Inside a four-pole ring magnet we need a core that fixes it to the shaft and closes its magnetic circuit. Measure rearward from the front face of the magnet, in mm.

The magnet is brittle sintered neodymium, 27 across, 22 in the bore and 19 long. It is glued on from the rear and must stop at 0. The shaft has a collar, 10.4 across, whose rear face is also at 0. Behind it lies a knurled and ground seat of 9.01, 8 long, then a diameter of 8.8. The core is pressed on from the rear.

The rotor turns at up to 10,400 rpm with 0.45 N m, and may warm by 120 K. It is balanced in two planes by adding putty, which needs somewhere to sit at each end. The stator's bore is 28.4; its stack of sheets starts at 0 too and is 15.4 long. Yearly need: 10,000.

The core has to carry flux, so it is steel. A free-cutting grade suits a turned part, and zinc keeps rust off.

Heat is what could break the magnet. Over 120 K the steel grows by about 0.03 on this diameter, and the ring hardly at all. Two lands, each 2.5 wide and 21.96 across, centre the ring with 0.04 of play. Between them the core drops to 21.8, which leaves a 0.1 layer of elastic adhesive. Peak torque shears it at less than 0.1 MPa.

A rim 24.5 across stops the magnet at its front end. The core's own face inside the rim meets the shaft's collar.

With its 0.4 lead-in the bore is 8 long, and it grips over 7.6. Behind it a pocket, 14 across and 8.4 deep, saves weight and takes putty; a shallow one, 18 across, does so inside the front rim. Lands and bore are cut in one chucking, so the magnet runs true to the shaft.

CAD program (FreeCAD, mm):

```python
"""Rotor core. The magnet's back iron, with two lands that centre the ring and a rim that it stops on. It is
drawn forward from its rear end at z = 0; the magnet's front face, the brief's 0, is at z = 16.4."""

import FreeCAD as App
import Part
from FreeCAD import Vector

SHEET_T = 0.35
SHEETS = 44
STACK = SHEETS * SHEET_T  # the stator's stack of sheets, gauged to +-0.2 with its varnish, by a sheet more or less
MAGNET_BORE = 22
LAND_D, LAND_L = MAGNET_BORE - 0.04, 2.5  # two lands centre the ring, with just the play that the core's growth with heat takes
CORE_D, CORE_L = MAGNET_BORE - 0.2, STACK + 1  # between the lands lies elastic adhesive
CORE_BORE, CORE_RIM_D, CORE_RIM = 9, 24.5, 1
CORE_POCKET_D, CORE_POCKET_L, RIM_POCKET_D = 14, 8.4, 18  # a pocket in each end takes the balancing putty
LEAD_IN = 0.4  # chamfers at fits


def turned(corners):
    """A body of revolution about z through corners (r, z)."""
    points = [Vector(r, 0, z) for r, z in corners]
    profile = Part.Face(Part.makePolygon(points + points[:1]))
    return profile.revolve(Vector(0, 0, 0), Vector(0, 0, 1), 360)


def magnet_seat():
    """(r, z) from the core's rear end to its rim."""
    land, core, ramp = LAND_D / 2, CORE_D / 2, 0.5
    return [(land - LEAD_IN, 0), (land, LEAD_IN), (land, LAND_L), (core, LAND_L + ramp), (core, CORE_L - LAND_L - ramp), (land, CORE_L - LAND_L), (land, CORE_L)]


bore, pocket, rim_pocket, rim = (d / 2 for d in (CORE_BORE, CORE_POCKET_D, RIM_POCKET_D, CORE_RIM_D))
result = turned([(pocket, 0), *magnet_seat(), (rim, CORE_L), (rim, CORE_L + CORE_RIM), (rim_pocket, CORE_L + CORE_RIM), (rim_pocket, CORE_L),
                 (bore + LEAD_IN, CORE_L), (bore, CORE_L - LEAD_IN), (bore, CORE_POCKET_L), (pocket, CORE_POCKET_L)])
Part.show(result)
```
